One part is to hold the inlet and outlet seats of a 689 bar water pump line. Zero is the cylinder's end face, forwards positive.

- Cylinder: 20 mm bore, sealing ring in a 24 mm recess. The inlet disc in it is 19.7 mm across, with four flats at 17.2 mm, 4.5 mm thick, with a 5 mm centre hole for outgoing water. It is sprung on to your part with 4.3 N and should open below 0.5 bar.
- Manifold: a 36 mm chamber of feed water up to 22 mm. Its floor there has a 24 mm ring recess and a 20 mm bore beyond, for outgoing water.
- Outlet: a loose 10 mm ceramic ball, to lift about 1 mm. Its stop has an M14 x 1 thread 7.9 mm long under a head 4 mm high; the manifold bore steps in at 34.3 mm.

The clamp is 59 kN. Three must match in height within 0.005 mm. We need 6,000 a year.

Both seats are hammered by valves in fresh water, so I use 420 stainless. The whole part is hardened to about 50 HRC, as the ball seat lies 12.5 mm in, and both seats are ground afterwards. So is the shoulder at 22 mm, as hardening can move it by more than 0.005 mm; the three for one pump are ground together to one height between end face and shoulder.

The body is 31 mm across and 22 mm long, clamped between cylinder and manifold floor at about 195 MPa. A 19.95 mm nose enters the manifold bore and ends at 30 mm, so the stop's head has 0.3 mm and can't unscrew.

Feed water enters eight 3.5 mm side ports and reaches a ring groove, 3 mm wide, under the disc. The spring's 4.3 N on the groove's 118 mm² gives an opening pressure of 0.36 bar. The narrow groove also lets the disc bridge it under full pressure.

Outgoing water takes the 5 mm centre bore to a 90° ball seat. A 10.2 mm bore guides the ball, and six 3 mm flutes carry the water past it. The ball lifts 1.0 mm to its stop. The clamp puts about 3 × 195 = 585 MPa on the sides of the inlet ports. Soft 420 would yield there, at about 345 MPa; hardened, it holds to about 1,300 MPa.

The model, in CadQuery:

```python
"""Valve seat."""

import math
import cadquery as cq

PLAY, EDGE = 0.05, 0.5
M14 = (14, 1, 13)
CYLINDER_BORE = 20
SEAT_D, SEAT_BODY, SEAT_LENGTH, SEAT_BORE, SEAT_APEX, SEAT_THREAD = 31, 22, 30, 5, 9, 9.5
FEEDS = 8
FEED_RADIUS = 6.25
FEED_D = 3
FEED_HOLE = 2.9
FEED_GROOVE = 1.5
FEED_Z = 7
FEED_PORT = 3.5
BALL_GUIDE = 10.2
FLUTE_RADIUS = 4.9
FLUTE_D = 3
FLUTE_DEPTH = 16


def slope(degrees):
    return math.tan(math.radians(degrees))


def half_section(points):
    """The face to revolve about Z, from (diameter, z) points."""
    return cq.Workplane("XZ").polyline([(d / 2, z) for d, z in points]).close()


def drill_depth(thread, depth):
    return depth + 2 * thread[1]


SEAT = [(SEAT_D, 0), (SEAT_D, SEAT_BODY), (CYLINDER_BORE - PLAY, SEAT_BODY), (CYLINDER_BORE - PLAY, SEAT_LENGTH - EDGE), (CYLINDER_BORE - 1, SEAT_LENGTH)]
SEAT_INSIDE = [(M14[2], SEAT_LENGTH), (M14[2], SEAT_LENGTH - drill_depth(M14, SEAT_THREAD)), (BALL_GUIDE, SEAT_LENGTH - drill_depth(M14, SEAT_THREAD)),
               (BALL_GUIDE, SEAT_APEX + BALL_GUIDE / 2), (SEAT_BORE, SEAT_APEX + SEAT_BORE / 2), (SEAT_BORE, 0)]

seat = half_section(SEAT + SEAT_INSIDE).revolve(360, (0, 0), (0, 1))

top = cq.Workplane("XY", origin=(0, 0, SEAT_LENGTH))
seat = seat.cut(top.circle(M14[0] / 2).extrude(-SEAT_THREAD))
# the water passes the ball in these flutes
seat = seat.cut(top.polarArray(FLUTE_RADIUS, 30, 360, 6).circle(FLUTE_D / 2).extrude(-FLUTE_DEPTH))

groove = (
    cq.Workplane("XY")
    .circle(FEED_RADIUS + FEED_D / 2)
    .circle(FEED_RADIUS - FEED_D / 2)
    .extrude(FEED_GROOVE)
)
feeds = cq.Workplane("XY").polarArray(FEED_RADIUS, 0, 360, FEEDS).circle(FEED_HOLE / 2).extrude(FEED_Z)
seat = seat.cut(groove).cut(feeds)

# radial port with its drill point towards the axis
port_start = FEED_RADIUS - 0.5
port = (
    cq.Workplane("XZ", origin=(0, 0, FEED_Z))
    .polyline([
        (port_start - FEED_PORT / 2 * slope(31), 0),
        (port_start, FEED_PORT / 2),
        (port_start + SEAT_D / 2, FEED_PORT / 2),
        (port_start + SEAT_D / 2, 0),
    ])
    .close()
    .revolve(360, (0, 0), (1, 0))
)
for i in range(FEEDS):
    seat = seat.cut(port.rotate((0, 0, 0), (0, 0, 1), i * 360 / FEEDS))

result = seat
```
